A robotic pool cleaner needs a cover for its right side that also carries the right ends of its two rollers; measure from the floor at the robot's centre, x toward this side, y along the travel, z up. Four tapered chassis posts, 9.6 mm across and cored for 4.2 mm screws, end at x = 163.5, y = ±60, z = 26 and 140; the roller bushes are 16.8 mm across, lie at y = ±145, z = 45 from x = 185 to 207, have a 3 mm key underneath and press with 30 N each, and the one at y = +145 must be free to shift 3.4 mm fore and aft. The rollers' foam is 92 mm across and ends at x = 131; beyond it they are up to 68 mm across. The outside continues a domed shell, 371 mm long at the robot's middle and 355 mm at this side, whose flank ends at x = 215.5, and the inside holds two 10 mm foam layers above z = 68; it lives in chlorinated water and sun, and 20,000 are needed a year.

Sun and a surface that shows point to ASA, injection moulded and drawn along x, so that wells, seats and ribs all leave the mould the same way.

The side wall is 2.5 mm thick. A field sunk by 2 mm stiffens it, and ribs 20 mm deep tie the bush seats to the wall. One rib forms a shelf under the foam.

The seat at y = −145 is round. The one at +145 is the same 17 mm bore drawn out by 3.4 mm to each side, so the bush can shift fore and aft but not up or down. Both have a notch for the key.

Each post enters a socket 1.5 mm deep at the end of a screw well, with 3 mm of plastic under the screw's head. The sockets are drawn out by 0.3 mm to each side, toward the middle of the four, so panel and chassis still meet when they shrink unequally. The lower edge stays 8 mm off the floor and rises toward the rollers.

The part in FreeCAD (millimetres):

```python
"""Right panel."""

import math
import FreeCAD as App
import Part
from FreeCAD import Vector

WALL, THIN_WALL, RIB = 3, 2.5, 1.6
DRAFT = 1
PIN_DRAFT = 0.6
SEAM_GAP = 0.3
TIGHT_R = 0.6
PANEL_SLOT = 0.3
BIG_CLEAR = 4.6
HALF_WIDTH, CORNER_R = 218.5, 6
DOME_HALF, BOW_R = 185.5, 3000
DOME_TOP, CROWN_R, ARCH_FOOT = 213, 750, 70  # heights
ARCH_POLES = ((1, 0), (1, 0.8), (0.5, 1.2))  # as shares of the arch's half width and rise
STRIP_MID, STRIP_END, STRIP_Y = 203.5, 194, 146  # the lowered strip along each side
STRIP_FLOOR = ((186, 0.5, -2.5), (246, 17, 12.5))  # x, and its depth at the flank and at the top
SHELL_HALF, BROW_Z, SEAM_TIP = 215.5, 82, 85
SEAM = ((100, 180.5), (140, 175.5), (170, 168.5), (200, 156.5), (SHELL_HALF, 146.5))  # between shell and panel, in plan
PANEL_FOOT = ((112, 8), (190, 36))  # y and z of the lower edge
ROLLER_NOTCH = ((141, 79), (153, 0))  # x and z
FIELD, FIELD_DEPTH = ((118, 38), (66, 120)), 2  # stiffening field
WELL_D, WELL_BORE, WELL_END, WELL_STEP, WELL_SOCKET = 14, 9.4, 162, 191.5, 1.5  # screw wells
PANEL_RIB = 20
PANEL_RIBS_Y = (0, 35, 100)
PANEL_RIB_Z = 100
FLOAT_SHELF = 66.5
GATE_RELIEF, GATE_RELIEF_Z = (10, 0.8), (171, 175.5)  # half width and depth of the pocket for the vestige of the shell's gate
POST_Y, POST_LOW_Z, POST_TOP_Z, POST_D = 60, 26, 140, 10
ROLLER_Y = 145
ROLLER_D = 90
AXLE_Z = ROLLER_D / 2
TUBE_END = 141
END_L = 36
STUB_L = 27
END_PLAY = 0.8
BUSH_D = 17
BUSH_X = 183
BUSH_KEY = (3, 5)
AXLE_BOSS_D = 21.5
STUB_X = TUBE_END + END_L
BUSH_END = STUB_X + STUB_L + END_PLAY + 2
BUSH_MIDDLE = (BUSH_X + 2 + BUSH_END) / 2
SKEW = 0.5
SKEW_SLOT = round((BUSH_MIDDLE + BUSH_END) * math.radians(SKEW) - 0.1, 1)  # to each side
CHASSIS_X = 146
SIDES = (-1, 1)


def tan(angle):
    return math.tan(math.radians(angle))


def across(x, y, z):
    """A place whose Z points outward."""
    return App.Placement(Vector(x, y, z), App.Rotation(Vector(0, 1, 0), 90))


def inward(x, y, z):
    return App.Placement(Vector(x, y, z), App.Rotation(Vector(0, 1, 0), -90))


def turned(place, angle):
    """The place, turned about its Z."""
    return place * App.Placement(Vector(0, 0, 0), App.Rotation(Vector(0, 0, 1), angle))


def peg(place, d, length, draft=PIN_DRAFT):
    """A boss or hole along Z of the place: d across at its root."""
    body = Part.makeCone(d / 2, d / 2 - length * tan(draft), length)
    body.Placement = place
    return body


def both_ways(points):
    """Half an outline, completed by its mirror image."""
    return [*points, *((-u, v) for u, v in reversed(points))]


def outline(points, radii, grow=0):
    """A closed outline with its corners rounded by these radii, then offset outward by grow."""
    corners = []
    for i, (corner, r) in enumerate(zip(points, radii)):
        back = (points[i - 1] - corner).normalize()
        ahead = (points[(i + 1) % len(points)] - corner).normalize()
        half = back.getAngle(ahead) / 2
        middle = (back + ahead).normalize()
        corner = corner - middle * (grow / math.sin(half))
        if r:
            r += grow
        reach = r / math.tan(half)
        corners.append((corner + back * reach, corner + middle * (r / math.sin(half) - r), corner + ahead * reach))
    edges = []
    for i, (start, top, end) in enumerate(corners):
        edges.append(Part.LineSegment(corners[i - 1][2], start).toShape())
        if radii[i]:
            edges.append(Part.Arc(start, top, end).toShape())
    return Part.Wire(edges)


def block(x, y, z, draft=DRAFT):
    """A drafted block: y and z are its limits at x[0], and it narrows toward x[1]."""
    length = x[1] - x[0]
    wide, high, slim = (y[1] - y[0]) / 2, (z[1] - z[0]) / 2, length * tan(draft)
    body = Part.makeWedge(-wide, 0, -high, slim - high, slim - wide, wide, length, high, high - slim, wide - slim)
    body.Placement = App.Placement(Vector(x[0], sum(y) / 2, sum(z) / 2), App.Rotation(Vector(0, 0, 1), -90))
    return body


def oblong(place, d, play, length, draft=0):
    """A peg or hole that stands on the place, drawn out by play to each side along its X."""
    ends = []
    for z, r in ((0, d / 2), (length, d / 2 - length * tan(draft))):
        a, b, c, e = Vector(-play, -r, z), Vector(play, -r, z), Vector(play, r, z), Vector(-play, r, z)
        ends.append(Part.Wire([
            Part.LineSegment(a, b).toShape(),
            Part.Arc(b, Vector(play + r, 0, z), c).toShape(),
            Part.LineSegment(c, e).toShape(),
            Part.Arc(e, Vector(-play - r, 0, z), a).toShape(),
        ]))
    body = Part.makeLoft(ends, True, True)
    body.Placement = place
    return body


def radial(place, middle):
    """The place, turned about its Z until its X points at the middle of a pattern."""
    aim = place.inverse().multVec(middle)
    return turned(place, math.degrees(math.atan2(aim.y, aim.x)))


def creases(part, turn, where):
    """The edges at which the part's faces turn inward by more than this angle, and whose middle passes the test."""
    edges = []
    for edge in part.Edges:
        if edge.Degenerated:
            continue
        middle = edge.discretize(3)[1]
        if not where(middle):
            continue
        normals = [face.normalAt(*face.Surface.parameter(middle)) for face in part.ancestorsOfType(edge, Part.Face)]
        if len(normals) != 2:
            continue
        first, second = normals
        # in front of one face and behind the other there is material only at an inside corner
        if first.getAngle(second) > math.radians(turn) and part.isInside(middle + (first - second) * 0.02, 1e-5, True):
            edges.append(edge)
    return edges


def cove(part, radius, where):
    """Rounds inside corners."""
    return part.makeFillet(radius, creases(part, 60, where))


def span(half, middle=0):
    return middle - half, middle + half


def dome_size(x):
    return DOME_HALF - x * x / (2 * BOW_R), DOME_TOP - x * x / (2 * CROWN_R)


def arch_poles(half, top):
    return both_ways([(half * u, ARCH_FOOT + (top - ARCH_FOOT) * v) for u, v in ARCH_POLES])


def dome_z(x, y):
    """The height of the shoulders over a point of the plan."""
    poles, low, high = arch_poles(*dome_size(x)), 0, 0.5
    for _ in range(30):
        t = (low + high) / 2
        reach, height = (sum(math.comb(5, i) * t**i * (1 - t) ** (5 - i) * p[k] for i, p in enumerate(poles)) for k in (0, 1))
        low, high = (t, high) if reach > abs(y) else (low, t)
    return height


def arch(x, half, top, foot=0):
    """A section of the body."""
    points = [Vector(x, y, z) for y, z in [(half, foot), *arch_poles(half, top), (-half, foot)]]
    crown = Part.BezierCurve()
    crown.setPoles(points[1:-1])
    return Part.Wire([crown.toShape(), *Part.makePolygon([points[-2], points[-1], points[0], points[1]]).Edges])


def shoulders(inset, end, edge=0):
    sections = [arch(x, *(size - inset for size in dome_size(x)), foot=-inset) for x in (-end, -end / 2, 0, end / 2, end)]
    body = Part.makeLoft(sections, True, False, False, 8)
    if edge:
        rims = [e for e in body.Edges if abs(abs(e.CenterOfMass.x) - end) < 0.001 and e.CenterOfMass.z > 1]
        body = body.makeFillet(edge, rims)
    return body


def side_strip(inset):
    """What the lowered strip takes off the +X side."""
    sections = []
    for z, spread, flare in ((125, 1, -6), (200, -2.5, 14)):
        x, y = STRIP_END + spread - inset, STRIP_Y + flare + inset
        crease = Part.Arc(Vector(x, -y, z), Vector(STRIP_MID + 2 + spread - inset, 0, z), Vector(x, y, z))
        rim = Part.makePolygon([Vector(x, y, z), Vector(240, y - 2, z), Vector(240, 2 - y, z), Vector(x, -y, z)])
        sections.append(Part.Wire([crease.toShape(), *rim.Edges]))
    floor = [arch(x, dome_size(x)[0] - flank - inset, dome_size(x)[1] - top - inset) for x, flank, top in STRIP_FLOOR]
    return Part.makeLoft(sections, True, True).cut(Part.makeLoft(floor, True, True))


def skin(inset, end, edge=0):
    """The body as one solid, or the room that lies inset inside it, with the strip on the +X side."""
    return shoulders(inset, end, edge).cut(side_strip(inset))


def white_zone(grow=0):
    """Where the skin belongs to the shell, on the +X side."""
    seam = [Vector(x + grow, -300, dome_z(x, y) - grow) for x, y in SEAM]
    curve = Part.BSplineCurve()
    curve.interpolate(seam)
    corners = ((SHELL_HALF + grow, 300), (0, 300), (0, BROW_Z - grow), (SEAM_TIP + grow, BROW_Z - grow))
    rim = Part.makePolygon([seam[-1], *(Vector(x, -300, z) for x, z in corners), seam[0]])
    zone = Part.Face(Part.Wire([curve.toShape(), *rim.Edges])).extrude(Vector(0, 600, 0))
    half = STRIP_Y + 0.5 + grow
    return zone.fuse(Part.makeBox(SHELL_HALF + grow, 2 * half, 190, Vector(0, -half, 110))).removeSplitter()


SIDE_POSTS = [(j * POST_Y, z) for z in (POST_LOW_Z, POST_TOP_Z) for j in SIDES]


def panel_trim():
    """What is cut from the side panel's lower edge: room for the rollers, and a rising foot."""
    (y0, z0), (y1, z1) = PANEL_FOOT
    feet = []
    for x, rise in ((HALF_WIDTH + 60, -2), (HALF_WIDTH - 90, 3)):
        points = both_ways([(300, -60), (300, z1 + rise), (y1, z1 + rise), (y0, z0 + rise)])
        feet.append(outline([Vector(x, y, z) for y, z in points], [120 if abs(y) == y0 else 0 for y, z in points]))
    (x0, z0), (x1, z1) = ROLLER_NOTCH
    points = [(0, -60), (x1, -60), (x1, z1), (x0, z0), (0, BROW_Z + 7)]
    notch = outline([Vector(x, -300, z) for x, z in points], [0, 0, 0, 12, 0])
    return Part.makeLoft(feet, True, True).fuse(Part.Face(notch).extrude(Vector(0, 600, 0)))


def panel_field(inset):
    """The sunk field in the side wall."""
    floor, rise = HALF_WIDTH - FIELD_DEPTH - inset, FIELD_DEPTH + 1
    ends = []
    for x, grow in ((floor, inset / 2), (floor + rise, inset / 2 + rise)):
        ends.append(outline([Vector(x, y, z) for y, z in both_ways(FIELD)], [14] * 4, grow))
    return Part.makeLoft(ends, True, True)


def post_d(x):
    """A chassis post's diameter so far from the middle."""
    return POST_D - 2 * (x - CHASSIS_X + 2) * tan(PIN_DRAFT)


def screw_wells(panel, places, root, end):
    """Wells from the side wall in to x = end, where a slotted socket takes the chassis' post."""
    panel = panel.fuse([peg(inward(root, y, z), WELL_D + 3.5, root - WELL_STEP) for y, z in places])
    panel = panel.fuse([peg(inward(WELL_STEP, y, z), WELL_D, WELL_STEP - end) for y, z in places]).removeSplitter()
    for d, depth in ((WELL_BORE + 2.6, HALF_WIDTH - WELL_STEP - THIN_WALL), (WELL_BORE + 0.3, HALF_WIDTH - end - WALL - WELL_SOCKET)):
        panel = panel.cut([peg(inward(HALF_WIDTH, y, z), d, depth) for y, z in places])
    middle = Vector(end, 0, (POST_LOW_Z + POST_TOP_Z) / 2)
    sockets = [radial(across(end, y, z), middle) for y, z in places]
    for d, depth in ((post_d(end) + 0.2, WELL_SOCKET), (BIG_CLEAR, WELL_SOCKET + WALL)):
        panel = panel.cut([oblong(place, d, PANEL_SLOT, depth) for place in sockets])
    return panel


def bush_seat(panel, y, slot=0):
    """A seat for a roller's bush, drawn out by slot to each side."""
    inner, mouth = HALF_WIDTH - THIN_WALL, BUSH_X + 2.15
    bodies = []
    for place, d in ((inward(inner, y, AXLE_Z), AXLE_BOSS_D + 0.5), (across(mouth, y, AXLE_Z), BUSH_D)):
        if slot:
            bodies.append(oblong(turned(place, 90), d, slot, inner - mouth, PIN_DRAFT))
        else:
            bodies.append(peg(place, d, inner - mouth))
    boss, hole = bodies
    # notch for the bush's key, on the unloaded side
    key = block((mouth, mouth + BUSH_KEY[1] + 0.5), span((BUSH_KEY[0] + 0.4) / 2 + slot, y), span(4, AXLE_Z - BUSH_D / 2))
    return panel.fuse(boss).removeSplitter().cut(hole).cut(key)


def round_roots(panel, places, d):
    """Rounds the corners where wells or seats of this diameter meet the side wall and its ribs."""
    return cove(panel, TIGHT_R, lambda p: p.x > HALF_WIDTH - WALL - PANEL_RIB and any(math.dist((p.y, p.z), place) < d / 2 + 2 for place in places))


def rib_loft(points, grow):
    """A square-cornered outline, drawn from the side wall to the ribs' tips and offset outward by grow on the way."""
    inner, axis = HALF_WIDTH - THIN_WALL, Vector(1, 0, 0)
    root = [Vector(inner, y, z) for y, z in points]
    tip = []
    for i, corner in enumerate(root):
        before = (corner - root[i - 1]).normalize()
        after = (root[(i + 1) % len(root)] - corner).normalize()
        tip.append(corner + (before.cross(axis) + after.cross(axis)) * grow - axis * PANEL_RIB)
    return Part.makeLoft([Part.makePolygon([*end, end[0]]) for end in (root, tip)], True)


def panel_ribs():
    """Ribs that tie the roller seats to the wall and the flanks."""
    half, slim = (RIB + 0.4) / 2, PANEL_RIB * tan(PIN_DRAFT)
    foot, bay = 2 * PANEL_FOOT[0][1], PANEL_RIBS_Y[-1]
    (axle_low, axle_top), (low, top) = span(half, AXLE_Z), span(half, PANEL_RIB_Z)
    rim = [(half, foot), (half, axle_low)]
    for y in PANEL_RIBS_Y[1:]:
        rim += [(y - half, axle_low), (y - half, foot), (y + half, foot), (y + half, axle_low)]
    rim += [(DOME_HALF, axle_low), (DOME_HALF, axle_top), (ROLLER_Y + half, axle_top), (ROLLER_Y + half, low)]
    rim += [(DOME_HALF, low), (DOME_HALF, top)]
    rim += [(bay - half, top), (bay - half, FLOAT_SHELF + half)]  # a bay for the floats
    cells = []
    columns = (*PANEL_RIBS_Y, ROLLER_Y)
    for y0, y1 in zip(columns, columns[1:]):
        roof = (FLOAT_SHELF if y1 <= bay else PANEL_RIB_Z) - half
        for j in SIDES:
            left, right = sorted((j * (y0 + half), j * (y1 - half)))
            cells.append(rib_loft([(left, axle_top), (right, axle_top), (right, roof), (left, roof)], slim))
    return rib_loft(both_ways(rim), -slim).cut(cells).common(skin(WALL / 2, HALF_WIDTH))


def side_panel():
    """The panel without its slotted seat."""
    inner = HALF_WIDTH - THIN_WALL
    panel = skin(0, HALF_WIDTH, CORNER_R).cut(skin(WALL, inner, WALL))
    panel = panel.common(Part.makeBox(200, 600, 400, Vector(SEAM_TIP - 5, -300, -100)))
    panel = panel.cut(white_zone(SEAM_GAP)).cut(panel_trim())
    panel = panel.fuse(panel_field(THIN_WALL)).removeSplitter()
    panel = panel.fuse(panel_ribs()).removeSplitter()
    panel = panel.cut(panel_field(0)).removeSplitter()
    panel = cove(panel, TIGHT_R, lambda p: p.z < PANEL_RIB_Z + WALL and p.x > inner - PANEL_RIB - 1)
    (half, depth), (low, high) = GATE_RELIEF, GATE_RELIEF_Z
    panel = panel.cut(Part.makeBox(inner + depth - SHELL_HALF, 2 * half, high - low, Vector(SHELL_HALF, -half, low)))
    panel = screw_wells(panel, SIDE_POSTS, inner + 1, WELL_END)
    panel = bush_seat(panel, -ROLLER_Y)
    panel = round_roots(panel, SIDE_POSTS, WELL_D + 3.5)
    return round_roots(panel, [(-ROLLER_Y, AXLE_Z)], AXLE_BOSS_D)


panel = bush_seat(side_panel(), ROLLER_Y, SKEW_SLOT)
panel = round_roots(panel, [(ROLLER_Y, AXLE_Z)], AXLE_BOSS_D + 2 * SKEW_SLOT)

result = panel
Part.show(result)
```
